Protect a helicopter's tail rotor when the machine touches down tail-low. The guard hangs from a clamp on the tail boom: a vertical round socket, open downward, running from 22 to 44 mm below the boom's axis, with an M3 cross screw, running from side to side, 35 mm below that axis. The socket's bore can be made to suit the guard. The tail rotor's shaft lies 65 mm behind the socket at the height of the boom's axis; its disc has a radius of 156.5 mm and turns 65 mm to the right of the boom's centre plane. Take a ground touch as 100 N upward at the guard's tip. It sees wet crops and spray; 200 a year are required.

The guard has to meet the ground before the blades, whose lowest point is 156.5 mm below the boom's axis. A tube bent backward puts its tip 224 mm below the axis and 125 mm behind the socket: 67 mm lower than the disc.

I use 9 × 1 mm tube in 42CrMo4. At the socket, 100 N × 125 mm / 45.4 mm³ = 275 MPa, well within the steel once hardened and tempered, so the guard springs back.

The top 38 mm is straight: 22 mm sits in the socket and 16 mm keeps the bend clear of its mouth. One 42° bend of 65 mm radius leads into a 162 mm leg. A 3.1 mm cross hole, 13 mm from the top, takes the screw. The tube is bent annealed, drilled, heat-treated and then painted against wet crops. Paint doesn't reach the 7 mm bore, and spray entering an open tip would rust the 1 mm wall unseen. So after painting, the bore is flooded with cavity wax and drained, and a rubber plug for a 7 mm bore closes the tip.

The model, in build123d:

```python
"""Tail guard. The origin is the middle of its top end, 22 mm below the boom's axis; x points down, y backward and z to the left.

BOOM_Z and GUARD_TOP are heights above the ground that the helicopter stands on."""

from build123d import *

BOOM_Z = 403
GUARD_D = 9
GUARD_WALL = 1  # after painting, the bore is waxed and its tip plugged
GUARD_TOP = 381
GUARD_DROP = 38
GUARD_BEND = 42
GUARD_R = 65
GUARD_LEG = 162
X = Vector(1, 0, 0)
Y = Vector(0, 1, 0)
Z = Vector(0, 0, 1)
CUT = Mode.SUBTRACT


def at(point, z=Z, x=None):
    """The place with its origin at point and its axes along z and x."""
    z = Vector(z).normalized()
    x = Vector(x) if x is not None else X if abs(z.X) < 0.9 else Y
    return Location(Plane(Vector(point), x - z * x.dot(z), z))


def boss(d, length, way, *feet, mode=Mode.ADD):
    with Locations(*[at(foot, way) for foot in feet]):
        Cylinder(d / 2, length, align=(Align.CENTER, Align.CENTER, Align.MIN), mode=mode)


def drill(d, depth, way, *mouths):
    boss(d, depth, way, *mouths, mode=CUT)


def bent_tube(path, d, wall):
    with BuildPart() as tube:
        with BuildSketch(Plane(path @ 0, z_dir=path % 0)):
            Circle(d / 2)
            Circle(d / 2 - wall, mode=CUT)
        sweep(path=path)
    return tube.part


def dog_leg(first, radius, angle, second):
    """A run along x, a bend toward y, and a second run."""
    with BuildLine() as path:
        Line((0, 0), (first, 0))
        bend = JernArc((first, 0), (1, 0), radius, angle)
        PolarLine(bend @ 1, second, angle)
    return path.wire()


tube = bent_tube(dog_leg(GUARD_DROP, GUARD_R, GUARD_BEND, GUARD_LEG), GUARD_D, GUARD_WALL)
with BuildPart() as guard:
    add(tube)
    drill(3.1, 2 * GUARD_D, Z, (GUARD_TOP - BOOM_Z + 35, 0, -GUARD_D))

result = guard.part
```
